Two of these carry the arm of a belt tensioner on its post, one in each end of the arm's sleeve: 200,000 a year. The arm swings through 30° and flutters with the belt, at -40 to 120 °C, greased.

Datum: the sleeve's end face, z 0, negative into the sleeve. The steady post is 34 mm in diameter, of aluminium. The sleeve's bore is 37 mm and its ends are 26 mm apart. Each end has a notch at 0°, 3.3 mm wide, 2.1 mm deep and open to radius 21, to keep the part from turning.

At the front, an end plate lies at z 1.5, and a thrust washer of 42.6 mm bore surrounds the part. At the rear, a 35 x 42 mm wave spring pushes on it with 150 N. The radial load is 1,200 N in running, briefly 2,700 N. The arm must not lean noticeably.

Moulded PA6 runs quietly on aluminium with grease, but it swells. The wall is therefore an even 1.4 mm and slit by 2.4 mm: swelling closes the slit, and only the wall's own thickness changes the play.

The bore is 34.22 mm. Over 26 mm, that play lets the arm tilt by 0.48°; a loose part will exceed this. The 8 mm land carries 1,200/(34 x 8) = 4.4 MPa in running, and briefly 9.9 MPa.

A 42 mm flange, 1.25 mm thick, gives the wave spring its seat. At the front it stays 0.25 mm clear of the plate, so the washer takes the thrust. A 3 mm key under the flange sits in the sleeve's notch.

The gate stands on a flat cut 0.8 mm into the flange's rim, which keeps its stub away from the washer. Both ends of the bore have a lead-in for the post.

CAD program (CadQuery, mm):

```python
"""Bushing. Slit, so that it can swell and its even wall alone sets the play. The flange lies on z = 0."""

import cadquery as cq

SLEEVE_BORE = 37
JOURNAL_D = 34
BUSH_LENGTH, BUSH_FLANGE_R, BUSH_FLANGE_T = 9.5, 21, 1.25
BUSH_PLAY, BUSH_SLIT, BUSH_LAND, BUSH_LEAD = 0.22, 2.4, 8, 0.3
BUSH_KEY_WIDTH, BUSH_KEY_DEPTH = 3, 1.8
BUSH_FLAT_R = BUSH_FLANGE_R - 0.8  # the gate's flat

bore_r, seat_r = (JOURNAL_D + BUSH_PLAY) / 2, SLEEVE_BORE / 2
bushing = (
    cq.Workplane("XZ")
    .polyline([(bore_r, 0), (bore_r, -BUSH_LAND), (bore_r + BUSH_LEAD, -BUSH_LENGTH), (seat_r - BUSH_LEAD, -BUSH_LENGTH), (seat_r, -BUSH_LAND),
               (seat_r, 0), (BUSH_FLANGE_R, 0), (BUSH_FLANGE_R, BUSH_FLANGE_T), (bore_r + BUSH_LEAD, BUSH_FLANGE_T)])
    .close()
    .revolve(360, (0, 0, 0), (0, 1, 0))
)
slit = (
    cq.Workplane("XY", origin=(-seat_r, 0, -BUSH_LENGTH))
    .rect(BUSH_FLANGE_R, BUSH_SLIT)
    .extrude(BUSH_LENGTH + BUSH_FLANGE_T, taper=1)
)
key_length = BUSH_FLANGE_R - seat_r + 0.2
key = (
    cq.Workplane("XY", origin=(BUSH_FLANGE_R - 0.3 - key_length / 2, 0, 0))
    .rect(key_length, BUSH_KEY_WIDTH)
    .extrude(-BUSH_KEY_DEPTH)
)
bushing = bushing.cut(slit).union(key)

# A flat on the flange's rim keeps the gate's vestige clear of the thrust washer
flat = (
    cq.Workplane("XY", origin=(0, -BUSH_FLAT_R - BUSH_FLANGE_R / 2, 0))
    .rect(BUSH_FLANGE_R, BUSH_FLANGE_R)
    .extrude(BUSH_FLANGE_T)
)

result = bushing.cut(flat)
```
